Each end of a stepper motor's stator needs a cover that carries the coil ends and keeps them off iron and castings. One design serves both ends: 10,000 a year. Heights are from the stack's end face, radii from the shaft's axis.

- Stack: eight poles 8 mm wide, yoke flats 36.5 mm out. Slots open to the bore through mouths 2.6 mm wide, which the winding needle passes and which must stay open. Their 0.25 mm liners have cuffs that stand 1 mm out of the face, with a notch 8 mm wide in the middle of each slot's yoke side. The middle of each slot is free of wire, 5 mm wide near the shaft and 11 mm at the yoke.
- Coils: 0.95 mm wire wound round each lined pole, in rows from 28.0 to 35.75 mm out.
- At one end a circuit board 1.6 mm thick lies at height 11.7 mm. It is an octagon 37.4 mm to its flats, with corners cut at 38.7 mm.
- Surrounding casting: eight-sided, 38.1 mm to the flats at height 12.5 mm. A hub up to 50.2 mm across fills the middle.

The winding may reach 130 °C, and winding pulls the wire hard against this part.

The wire should turn round each pole end without a kink. Half-round saddles of 4.25 mm radius match half the lined pole, 4 + 0.25 mm, so the first layer runs on from liner to saddle without a step.

Glass-filled PA6 takes the heat and the winding tension. The part is moulded with its parting line on the stack face and all draft along the shaft, so the tool needs no slides. The saddles are hollowed from below to a 1.4 mm crown, which avoids thick lumps.

The 1.2 mm cheek has windows for the standing liners. Eight tongues, 7 mm wide and 3 mm long, enter the slots and centre the part. An outer wall and inner guards 11.7 mm high fence the coils in, and the board rests on them. Eight lugs rise 0.8 mm further at the corners and centre the board with about 0.2 mm of play. The guards start 25.4 mm out, clear of the hub.

The model, in FreeCAD:

```python
"""End insulator. Covers one end of the stack (at z = 0), carries the coil ends on a saddle over each pole, and seats the ring board between eight lugs."""

import math
import FreeCAD as App
import Part
from FreeCAD import Vector

FRAME = 86
HALF = FRAME / 2
POLES = 8
POLE_W = 8
POLE_PITCH = 360 / POLES
YOKE = 36.5
SHOE_BACK = 26.8
SLOT_R = 0.75
SLOT_MOUTH = 2.6
WIRE_PITCH = 0.97
ROWS = 9
LINER = 0.25
CUFF_PLAY = 0.1
TONGUE_W, TONGUE_T, TONGUE_L = 7, 1.3, 3  # they centre an insulator, in the lanes between the coils
CHEEK, GUARD_H, GUARD_R, INSULATOR_WALL, LUG_W, LUG_H = 1.2, 11.7, 25.4, 1.2, 4, 0.8
FIRST_ROW = YOKE - SLOT_R - (ROWS - 1) * WIRE_PITCH
SADDLE_R = POLE_W / 2 + LINER
SADDLE_SPAN = (FIRST_ROW - WIRE_PITCH / 2, YOKE + CUFF_PLAY)
ROOM_R = 4
COS = math.cos(math.radians(POLE_PITCH / 2))
SIN = math.sin(math.radians(POLE_PITCH / 2))


def around(shape, start=0.0):
    """Eight copies of a shape about the axis, the first one turned by start."""
    return [shape.rotated(Vector(0, 0, 0), Vector(0, 0, 1), start + i * POLE_PITCH) for i in range(POLES)]


def polygon(points, z=0.0):
    corners = [Vector(x, y, z) for x, y in points]
    return Part.makePolygon(corners + corners[:1])


def mirrored(points):
    """Points on one side of the x axis, and back along the other side."""
    return points + [(x, -y) for x, y in reversed(points)]


def polar(radius, degrees):
    a = math.radians(degrees)
    return Vector(radius * math.cos(a), radius * math.sin(a), 0)


def octagon(apothem, z):
    """An octagon with its flats across the poles."""
    corners = [polar(apothem / COS, (i + 0.5) * POLE_PITCH) for i in range(POLES)]
    return polygon([(p.x, p.y) for p in corners], z)


def rounded_octagon(apothem, radius, z):
    arcs = []
    for i in range(POLES):
        centre = polar((apothem - radius) / COS, (i + 0.5) * POLE_PITCH) + Vector(0, 0, z)
        arcs.append([centre + polar(radius, (i + k) * POLE_PITCH) for k in (0, 0.5, 1)])
    edges = []
    for i, arc in enumerate(arcs):
        edges.append(Part.Arc(*arc).toShape())
        edges.append(Part.LineSegment(arc[2], arcs[(i + 1) % POLES][0]).toShape())
    return Part.Wire(edges)


def loft(lower, upper):
    return Part.makeLoft([lower, upper], True, True)


def draft(height, taper):
    return height * math.tan(math.radians(taper))


def off_yoke(lining, y):
    """How far out, in a slot along x, the line at this distance off the yoke lies."""
    return (YOKE - lining - abs(y) * SIN) / COS


def cheek_hollows():
    """What is open on an insulator's side of the iron: windows for the cuffs, the bore, the mouths, and pockets in the saddles."""
    side, back = POLE_W / 2 - CUFF_PLAY, YOKE + CUFF_PLAY
    corner_y = back * SIN - side * COS
    tongue_back = LINER + TONGUE_T
    half = [
        (SHOE_BACK, (SHOE_BACK * SIN - side) / COS),
        (back * COS + side * SIN, corner_y),
        (off_yoke(-CUFF_PLAY, TONGUE_W / 2), TONGUE_W / 2),
        (off_yoke(tongue_back, TONGUE_W / 2), TONGUE_W / 2),
    ]
    points = half + [(off_yoke(tongue_back, 0), 0)] + [(x, -y) for x, y in reversed(half)]
    window = Part.Face(polygon(points)).extrude(Vector(0, 0, CHEEK))
    corners = [e for e in window.Edges if abs(e.CenterOfMass.y) > corner_y - 0.01]
    window = window.makeFillet(SLOT_R + CUFF_PLAY, corners)

    bore = Part.makeCylinder(GUARD_R, CHEEK)
    mouth_w = SLOT_MOUTH + 1
    mouth = Part.makeBox(2 * SLOT_MOUTH, mouth_w, CHEEK, Vector(GUARD_R - SLOT_MOUTH, -mouth_w / 2, 0))

    pocket_h = CHEEK + SADDLE_R - 1.4
    pocket_w = POLE_W - 2 * (INSULATOR_WALL + 2 * CUFF_PLAY)

    def pocket_outline(inset, z):
        y = pocket_w / 2 - inset
        return polygon(mirrored([(SADDLE_SPAN[0] + 0.5 + inset, y), (SADDLE_SPAN[1] - 0.5 - inset, y)]), z)

    pocket = loft(pocket_outline(0, 0), pocket_outline(draft(pocket_h, 22), pocket_h))
    return [bore] + around(window, POLE_PITCH / 2) + around(mouth, POLE_PITCH / 2) + around(pocket)


def guard_outline(inset, z):
    """A guard behind one shoe, between two mouths; its inner side is still to be turned."""
    mouth, shoe, back = (SLOT_MOUTH + 1) / 2 + inset, SHOE_BACK - 0.1 - inset, SADDLE_SPAN[0] - inset
    half = [(x * COS + mouth * SIN, x * SIN - mouth * COS) for x in (GUARD_R - SLOT_MOUTH, shoe)]
    half.append((back, (shoe - back * COS) / SIN))
    return polygon(mirrored(half), z)


inner_wall, outer_wall = SADDLE_SPAN

# tongues
tongue_y = TONGUE_W / 2
near, far = LINER + TONGUE_T, LINER + CUFF_PLAY
tongue = Part.Face(polygon([
    (off_yoke(near, tongue_y), -tongue_y),
    (off_yoke(far, tongue_y), -tongue_y),
    (off_yoke(far, 0), 0),
    (off_yoke(far, tongue_y), tongue_y),
    (off_yoke(near, tongue_y), tongue_y),
    (off_yoke(near, 0), 0),
])).extrude(Vector(0, 0, -TONGUE_L))
tip = [e for e in tongue.Edges if e.CenterOfMass.x > off_yoke(far, 0) - 0.01]
tongue = tongue.makeFillet(SLOT_R - far, tip)

# guards
guard_rise = GUARD_H - CHEEK
guard_inset = draft(guard_rise, 0.9)
guard = loft(guard_outline(0, CHEEK), guard_outline(guard_inset, GUARD_H))
guard = guard.cut(Part.makeCone(GUARD_R, GUARD_R + guard_inset, guard_rise, Vector(0, 0, CHEEK)))

# saddles
saddle_x = inner_wall - 0.2
ends = Vector(saddle_x, -SADDLE_R, CHEEK), Vector(saddle_x, SADDLE_R, CHEEK)
arch = Part.Arc(ends[0], Vector(saddle_x, 0, CHEEK + SADDLE_R), ends[1]).toShape()
saddle = Part.Face(Part.Wire([arch, Part.LineSegment(ends[1], ends[0]).toShape()]))
saddle = saddle.extrude(Vector(outer_wall - inner_wall + 0.4, 0, 0))

# cheek and wall
height = GUARD_H + LUG_H
lean = draft(height, 0.6)
outside = outer_wall + INSULATOR_WALL
insulator = loft(rounded_octagon(outside, ROOM_R - 1, 0), rounded_octagon(outside - lean, ROOM_R - 1 - lean, height))
insulator = insulator.cut(loft(octagon(outer_wall, CHEEK), octagon(outer_wall + lean, CHEEK + height)))

# lugs
lug = Part.makeBox(12, LUG_W, LUG_H, Vector(YOKE - 6, -LUG_W / 2, GUARD_H))
between_lugs = Part.makeCylinder(HALF, LUG_H, Vector(0, 0, GUARD_H)).cut(around(lug, POLE_PITCH / 2))
insulator = insulator.cut(between_lugs)

insulator = insulator.multiFuse(around(guard) + around(tongue, POLE_PITCH / 2) + around(saddle)).removeSplitter()
insulator = insulator.cut(cheek_hollows()).removeSplitter()

result = insulator
Part.show(result)
```
